A swinging head hangs on an upright kingpin between two level arms, one above and one below a fixed hub. This is the lower arm. It joins the kingpin to the upright block that carries the load. 120 a year.

Datum: the kingpin's axis, x forward.

- The kingpin is 20 mm in diameter and ends flush with the arm's underside, 14 mm below the hub. A 30 mm washer closes it from below.
- The hub's bush flange stands 1.5 mm below the hub and must not be clamped.
- The block's flat rear face is at x 55 and is 76 mm wide.
- The head swings 90° each way. Behind the pin, fixed parts leave a 50 mm radius free. At the arm's level none of them is less than 42 mm behind the axis.
- The load's overturning moment puts about 10 kN on this arm, along x, pushing or pulling. The upper arm carries the weight.
- Outdoors, wet and gritty.

The arm only passes a push or pull from the block to the pin, so a flat plate does it. The hub-to-pin-end distance is 14 mm. I leave a 2 mm gap, 0.5 mm more than the bush flange, and the remaining 12 mm is the plate's thickness.

On the pin, 10,000 N over 20 × 12 mm is 42 MPa. Beside the hole the plate is 54 mm wide, and the 34 mm that remain carry about 24 MPa. S355 has ample reserve and welds well to the block.

The front edge is 76 mm wide, the full width of the block, which gives the weld its greatest length. From there the plate tapers to a rounded end of 22 mm radius, 26 mm behind the axis. That is well inside the free radius, and still gives the 30 mm washer a flat seat. At 90° of swing a front corner, 67 mm from the axis, comes 38 mm behind it. The fixed parts start at 42 mm, so the arm can swing to both sides.

The outline is laser-cut. The 20 mm hole is reamed in line with the upper arm after welding, so the pin does not bind.

The model, in build123d:

```python
"""Lower yoke plate."""

import math
from build123d import *

PIN_D = 20
KINGPIN_X = 1055
SECTOR_HOLE_R = 41
YOKE_T = 12
YOKE_BLOCK_X = 1110
YOKE_BLOCK_T = 24
YOKE_BLOCK_Y = 38
LIGHT_LOCK, HEAVY_LOCK = (8, 12, 1.5, 17), (16, 24, 2, 27)  # index plungers: pin, thread, pitch, across flats
(LOCK_PIN_D, LOCK_THREAD), (HEAVY_PIN_D, HEAVY_THREAD) = LIGHT_LOCK[:2], HEAVY_LOCK[:2]


def less(a, b):
    return a[0] - b[0], a[1] - b[1]


def rounded(points, origin=(0, 0)):
    """A face through corners (x, y) or (x, y, radius), measured from origin."""
    corners, runs = [Vector(*less(p, origin)) for p in points], []
    for i, p in enumerate(corners):
        radius = points[i][2] if len(points[i]) > 2 else 0
        a, b = (corners[i - 1] - p).normalized(), (corners[(i + 1) % len(corners)] - p).normalized()
        half = math.acos(max(-1, min(1, a.dot(b)))) / 2
        reach = radius / math.tan(half)
        runs.append((p + a * reach, p + (a + b).normalized() * (radius / math.sin(half) - radius), p + b * reach) if radius else (p,))
    edges = []
    for run, after in zip(runs, runs[1:] + runs[:1]):
        if len(run) > 1:
            edges.append(Edge.make_three_point_arc(*run))
        if (after[0] - run[-1]).length > 1e-6:
            edges.append(Edge.make_line(run[-1], after[0]))
    face = Face(Wire(edges))
    return face if face.normal_at().Z > 0 else -face


def holes(places, d):
    """Circles cut from the open sketch."""
    with Locations(*places):
        Circle(d / 2, mode=Mode.SUBTRACT)


upper = False

reach = YOKE_BLOCK_X - KINGPIN_X
with BuildPart() as plate:
    with BuildSketch():
        add(rounded([(reach, -YOKE_BLOCK_Y), (reach, YOKE_BLOCK_Y), (-26, 22, 22), (-26, -22, 22)]))
        holes([(0, 0)], PIN_D)
        if upper:
            with Locations((reach + YOKE_BLOCK_T / 2, 0)):
                Rectangle(YOKE_BLOCK_T, 2 * YOKE_BLOCK_Y)
            holes([(SECTOR_HOLE_R, 0)], HEAVY_THREAD)
    extrude(amount=YOKE_T)

result = plate.part
```
